This column is the only structure between the base and the head of a UV-C lamp tower, 20 a year, and stands in full UV-C light. From its foot, which rests in a 12 mm deep cup with a 3 mm pin through one side 6 mm up, the deck's upper face is at 26 mm and the top plate's lower face at 1,320 mm; four 2 mm gussets brace it at each plate, each with a peg 3 mm wide, 25 mm from the plate. Eight lamp tubes pass 52 mm from its axis at the waist, thirteen leads of up to 4 mm with plugs of 6 x 9 mm run down inside, and a hand on the head's rim puts 200 N on it, 239 mm off the axis.

The hand's load bends the full length with 200 N × 239 mm = 48 N·m. Standard 2 inch tube, 50.8 x 1.2 mm, has 2,265 mm³, so the stress is 21 MPa. Stiffness decides the size: the head moves about 3.6 mm, where 38.1 mm tube of the same wall would let it move 8.7 mm. The tube still leaves about 27 mm to the lamps, and its 48.4 mm bore passes the leads and plugs.

Stainless 304 needs no coating that UV-C could attack, and polishing throws light back into the room.

The tube is sawn to 1,322.4 mm, flush with the top plate. Four 4 mm holes at 51 mm and four at 1,295.4 mm take the gussets' pegs, and a 3.1 mm hole takes the cup's pin. All are drilled in one jig from the lower end, so they set the height, squareness and twist of both plates before welding.

The model, in FreeCAD:

```python
"""Mast. Its holes are drilled in one jig; they set the height, squareness and twist of both plates, and clock the flange."""

import math
import FreeCAD as App
import Part
from FreeCAD import Vector

BASE_TOP = 145
TWIST = 135
FOOT_R = 170
TUBE_L = 1198
SOCKET_FLOOR = 32
SOCKET_FREE_H, SOCKET_TRAVEL = 23.5, 3
TAB_SEAT = 13
PLATE_T = 2
SPOKES = 45, 135, 225, 315
MAST_D = 50.8
MAST_WALL = 1.2
PEG_AT = 25
PEG_HOLE = 4
DECK_POST = 32
FLANGE_T = 8
CUP_L = 12
CUP_PIN_HOLE = 3.1
DECK_Z = BASE_TOP + DECK_POST + PLATE_T
SOCKET_H = SOCKET_FREE_H - SOCKET_TRAVEL / 2  # a tube presses both its holders in by half their travel
SPAN = TUBE_L + 2 * (TAB_SEAT + SOCKET_FLOOR + SOCKET_H)
LEAN = math.degrees(math.asin(2 * FOOT_R * math.sin(math.radians(TWIST / 2)) / SPAN))
TOP_Z = DECK_Z + SPAN * math.cos(math.radians(LEAN))
MAST_L = TOP_Z + PLATE_T - BASE_TOP - FLANGE_T

MAST_HOLES = [*((turn, z - BASE_TOP - FLANGE_T, PEG_HOLE) for z in (DECK_Z + PEG_AT, TOP_Z - PEG_AT) for turn in SPOKES),
              (0, CUP_L / 2, CUP_PIN_HOLE)]

mast = Part.makeCylinder(MAST_D / 2, MAST_L).cut(Part.makeCylinder(MAST_D / 2 - MAST_WALL, MAST_L))
for turn, z, d in MAST_HOLES:
    hole = Part.makeCylinder(d / 2, 4 * MAST_WALL, Vector(0, -MAST_D / 2 - 2 * MAST_WALL, z), Vector(0, 1, 0))
    hole.rotate(Vector(0, 0, 0), Vector(0, 0, 1), turn)
    mast = mast.cut(hole)

result = mast
Part.show(result)
```
